A window cleaning robot of 1.7 kg with water and lead is put on the glass and taken off by this grip, and stands on it when laid down; allow 50 N for a jerk. It sits on a flat deck 2 mm thick, with four 3.3 mm holes at (±9, ±72) mm from the robot's middle. A separate 2 mm liner lies between it and the deck at those holes and closes its underside. The middle of the deck is a dish 110 mm across and 4 mm deep with air slots, which must stay open, and a hand needs 30 mm between grip and dish. It may rise 45 mm above the deck. Wet hands; 30,000 a year.

The grip has to bridge a 110 mm dish, so its feet stand beyond ±60 mm and an arch spans between them. The arch's roof lies 26 mm above the deck; with the dish's 4 mm that makes the 30 mm for the fingers.

I mould it in ABS as a 2 mm shell, open toward deck and arch. A solid grip would sink and cool slowly; the liner hides the hollow instead. Four lengthwise ribs, 1.2 mm thick, stiffen the grip and end 0.1 mm short of the liner, so they back it under the fingers.

The outside tapers from 44 × 176 mm at the deck to 37 × 118 mm at the top, which gives draft and a flat to stand on. Its outer edge is then rounded by 5 mm for the palm. Four posts end 2 mm above the deck, on the liner, and take thread-forming screws from inside, so no screw shows. The parting line follows the edge of the arch.

The part in CadQuery (millimetres):

```python
"""Handle, drawn upside down: its top lies at z = 0 and the deck at z = 34, with the robot's middle at x = y = 0."""

import math
import cadquery as cq

WALL = 2
DECK = 34  # outer face of the deck
DRAFT = 0.6
RIB = 1.2
LARGE = (2.9, 2.3, 3.3, 6.4)
HANDLE_ROWS = [(DECK, 44, 176, 20), (0, 37, 118, 16)]
ARCH_FOOT, ARCH_TOP, ARCH_Z, ARCH_R, LINER_T = 60, 46, 8, 12, 2  # 30 mm for the fingers, between arch and dish
HANDLE_SCREW = (9, 72)


def four(x, y):
    return [(x, y), (-x, y), (-x, -y), (x, -y)]


def lean(height, draft=DRAFT):
    return abs(height) * math.tan(math.radians(draft))


def section(*points):
    """A half section (radius, z), revolved about Z."""
    return cq.Workplane("XZ").polyline(points).close().revolve(360, (0, 0, 0), (0, 1, 0))


def stud(d, z0, z1):
    """A round post, d across at z0 and narrowing toward z1."""
    return section((0, z0), (d / 2, z0), (d / 2 - lean(z1 - z0), z1), (0, z1))


def pilot(screw, mouth, end):
    """Pilot hole with a lead-in, for thread-forming screws."""
    r, step, slope = screw[1] / 2, math.copysign(0.3, end - mouth), lean(end - mouth, 0.7) / 2
    return section(
        (0, end),
        (r - slope, end),
        (r + slope, mouth + step),
        (r + 0.4, mouth - step / 3),
        (0, mouth - step / 3),
    )


def skin(rows, edge, wall=0.0):
    """A lofted body with a rounded last edge; with a wall, the room inside it."""
    (z0, w0, l0, _), (z1, w1, l1, _) = rows[-2:]
    slopes = [(a - b) / 2 / (z0 - z1) for a, b in ((w0, w1), (l0, l1))]
    outlines = []
    for z, width, length, r in rows:
        rise = wall if z == z1 else 0
        w, l = (size + 2 * (rise * s - wall * math.hypot(1, s)) for size, s in zip((width, length), slopes))
        outline = cq.Sketch().rect(w, l).vertices().fillet(r - wall)
        outlines.append(outline.moved(cq.Location(cq.Vector(0, 0, z + rise))))
    body = cq.Workplane("XY").placeSketch(*outlines).loft(ruled=True)
    return body.faces("<Z").edges().fillet(edge - wall)


def arch():
    """The finger room under the handle."""
    slope = (ARCH_FOOT - ARCH_TOP) / (DECK - ARCH_Z)
    foot = ARCH_FOOT + slope
    return (
        cq.Workplane("YZ")
        .polyline([(-ARCH_TOP, ARCH_Z), (ARCH_TOP, ARCH_Z), (foot, DECK + 1), (-foot, DECK + 1)])
        .close()
        .extrude(HANDLE_ROWS[0][1], both=True)
        .edges("|X")
        .edges("<Z")
        .fillet(ARCH_R)
    )


HANDLE_EDGE, GRIP_RIBS_X = 5, (-10.5, -3.5, 3.5, 10.5)

foot = DECK - LINER_T
handle = skin(HANDLE_ROWS, HANDLE_EDGE).cut(skin(HANDLE_ROWS, HANDLE_EDGE, WALL)).cut(arch())

screw_post = stud(LARGE[3] + 0.4, WALL, foot)
screw_hole = pilot(LARGE, foot, foot - 9.5)
post_room = skin(HANDLE_ROWS, HANDLE_EDGE, WALL / 2)
for x, y in four(*HANDLE_SCREW):
    handle = handle.union(screw_post.translate((x, y, 0)).intersect(post_room))
    handle = handle.cut(screw_hole.translate((x, y, 0)))

grip_ribs = (
    cq.Workplane("XY")
    .workplane(offset=WALL)
    .pushPoints([(x, 0) for x in GRIP_RIBS_X])
    .rect(RIB, 2 * (ARCH_FOOT - 2))
    .extrude(ARCH_Z - LINER_T - WALL - 0.1, taper=DRAFT)
)

result = handle.union(grip_ribs)
```
